- Fixed half of the fold of a quadcopter's front arm. Datum: middle of the fold face; X outward along the arm, Y toward the lock, Z up.
- It sits between two deck plates 38 mm apart, with M4 screws from both at X -7 and -26, Y ±18.5.
- The arm's 56 mm round leaf meets it at X = 0. The leaf's ears, 40.2 mm apart, turn on a 6 mm pin at (0, -46) in flanged bushes, 8 mm outside with 1 mm flanges.
- The arm folds 120° toward -Y and must stop there.
- An M6 swing bolt, eye 14 x 7 mm, hangs on a 6 mm pin at (-9, 41). It pulls outward with 3.3 kN and swings 115° clear.
- A 4 mm catch pin enters at (10.7, -38.5) with the arm spread and at (1.1, -59) folded.
- A 27.8 mm cable liner runs along X.
- Rotor thrust: 116 N up at X = 424.
- Left and right use the same piece turned over; 200 a year.

Bushes, faces and threads must lie true to each other, so I mill the block from 6061-T6 plate, 38 mm high to fill the gap between the decks. Bush seats, M4 threads and catch holes are repeated on both faces, which lets one piece serve left and right.

The bolt's lug is 18 mm high with a 7.2 mm slot for the eye. At its root it bends under 3.3 kN x 16 mm, about 44 MPa on a section 18 x 20 mm. The slot's floor stops the open bolt.

The lug's front slopes back by 1 mm toward its tip. If it touched the leaf, part of the bolt's pull would bypass the fold face, which needs it against 116 N x 424 mm = 49 N m.

Past the hinge pin the knuckle grows a nose, and the leaf lies against it at 120°. The 28 mm bore takes the liner.

The part in FreeCAD (millimetres):

```python
"""Root block."""

import FreeCAD as App
import Part
from FreeCAD import Vector
from math import cos, radians, sin, tan

FRONT_FOLD = 120
PITCH = {3: 0.5, 4: 0.7, 6: 1.0}
LEAD_IN = 0.5
DECK_GAP = 38  # between the plates
BLOCK_L, BLOCK_W, CABLE_BORE = 32, 48, 28
BLOCK_HOLES = [(x, y) for x in (-7, -26) for y in (-18.5, 18.5)]
BLOCK_TAP, BLOCK_STEP = 12, 25
PIN_Y = -46
PIN_D = 6
KNUCKLE_R = 9
BUSH_D = 8
STOP_L = 18
DOWEL_SEAT = PIN_D - 0.03
LOCK_X = -9
LOCK_Y = 41
LUG_H = 18
BLOCK_LUG_L = 20
LUG_RELIEF = 1  # the lugs stay apart, so that the whole pull of the nut shuts the fold face
EYE_SLOT = 7.2
EYE_ROOM = 7.5
FORK_END = 9
LEAF_D = 56
CORNER_R = 5.5  # milled inside corners
CATCH_R = 13
CATCH_ANGLE = 35
CATCH_HOLE = 4.1


def outline(corners):
    """A polygon; a corner's third number rounds it."""
    points = [Vector(c[0], c[1], 0) for c in corners]
    bends = []
    for i, corner in enumerate(corners):
        p = points[i]
        if len(corner) == 3:
            r = corner[2]
            back = (points[i - 1] - p).normalize()
            ahead = (points[(i + 1) % len(points)] - p).normalize()
            half = back.getAngle(ahead) / 2
            middle = p + (back + ahead).normalize() * (r / sin(half) - r)
            bends.append((p + back * (r / tan(half)), middle, p + ahead * (r / tan(half))))
        else:
            bends.append((p,))
    edges = []
    for i, bend in enumerate(bends):
        if len(bend) == 3:
            edges.append(Part.Arc(*bend).toShape())
        edges.append(Part.LineSegment(bend[-1], bends[(i + 1) % len(bends)][0]).toShape())
    return Part.Face(Part.Wire(edges))


def on_knuckle(x, y, fold):
    """Where a place of the leaf, measured from the hinge pin, lies at this fold."""
    turn = radians(fold)
    return x * cos(turn) + y * sin(turn), PIN_Y + y * cos(turn) - x * sin(turn)


def catch_place(fold=0):
    return on_knuckle(CATCH_R, 0, fold - CATCH_ANGLE)


def root_block_plan(fold):
    """The leaf sweeps round the knuckle and lies against its nose."""
    half, side = BLOCK_W / 2, -PIN_Y - LEAF_D / 2
    shoulder = [(0, PIN_Y + 12, CORNER_R), (12.5, PIN_Y + 12)] + [(20, PIN_Y + 3, 15)] * (fold > 90)
    nose = [on_knuckle(6, side, fold), (*on_knuckle(STOP_L, side, fold), 2), (*on_knuckle(STOP_L, side - 10, fold), 4), (-KNUCKLE_R, PIN_Y - 10, 8)]
    lock = [(-BLOCK_LUG_L, half, CORNER_R), (-BLOCK_LUG_L, LOCK_Y + LUG_H / 2, 2), (-LUG_RELIEF, LOCK_Y + LUG_H / 2, 1), (0, half)]
    return outline([*shoulder, *nose, (-KNUCKLE_R, -half, CORNER_R), (-BLOCK_L, -half, 4), (-BLOCK_L, half, 4), *lock][::-1])


def open_slot(width, end):
    """For the swing bolt, seen along the arm: it ends so far inside the bolt's line and opens to +Y."""
    r = width / 2
    floor, mouth = LOCK_Y - end, LOCK_Y + LUG_H
    low, high = Vector(0, floor + r, -r), Vector(0, floor + r, r)
    arc = Part.Arc(high, Vector(0, floor, 0), low).toShape()
    sides = Part.makePolygon([low, Vector(0, mouth, -r), Vector(0, mouth, r), high])
    return Part.Face(Part.Wire([arc, *sides.Edges]))


def through_hole(x, y, radius):
    return Part.makeCylinder(radius, DECK_GAP, Vector(x, y, -DECK_GAP / 2))


def root_block(fold):
    """Fixed half of the arm's fold. Its nose stops the folded arm, and the index plunger has a hole for each end."""
    block = root_block_plan(fold).extrude(Vector(0, 0, DECK_GAP))
    block.translate(Vector(0, 0, -DECK_GAP / 2))

    countersunk = [(0, PIN_Y, BUSH_D / 2)] + [(*catch_place(at), CATCH_HOLE / 2) for at in (0, fold)]
    cuts = [through_hole(x, y, r) for x, y, r in countersunk]
    for z in (1, -1):
        low = LUG_H / 2 if z > 0 else -LUG_H / 2 - DECK_GAP
        cuts.append(Part.makeBox(2 * BLOCK_L, LOCK_Y, DECK_GAP, Vector(-BLOCK_L, BLOCK_STEP, low)))
        inward = Vector(0, 0, -z)
        for x, y in BLOCK_HOLES:
            cuts.append(Part.makeCylinder(2, BLOCK_TAP, Vector(x, y, z * DECK_GAP / 2), inward))
        for x, y, r in countersunk:
            cuts.append(Part.makeCone(r + LEAD_IN, r, LEAD_IN, Vector(x, y, z * DECK_GAP / 2), inward))
    block = block.cut(cuts)

    cuts = [through_hole(x, y, (4 - PITCH[4]) / 2) for x, y in BLOCK_HOLES]
    cuts.append(Part.makeCylinder(CABLE_BORE / 2, BLOCK_L, Vector(0, 0, 0), Vector(-1, 0, 0)))
    cuts.append(Part.makeCone(CABLE_BORE / 2 + LEAD_IN, CABLE_BORE / 2, LEAD_IN, Vector(0, 0, 0), Vector(-1, 0, 0)))
    block = block.cut(cuts)

    block = block.cut(open_slot(EYE_SLOT, FORK_END).extrude(Vector(LOCK_X - EYE_ROOM, 0, 0)))  # its floor stops the open bolt
    block = block.cut(through_hole(LOCK_X, LOCK_Y, DOWEL_SEAT / 2))
    return block.removeSplitter()


def make_root_block():
    return root_block(FRONT_FOLD)


result = make_root_block()
Part.show(result)
```
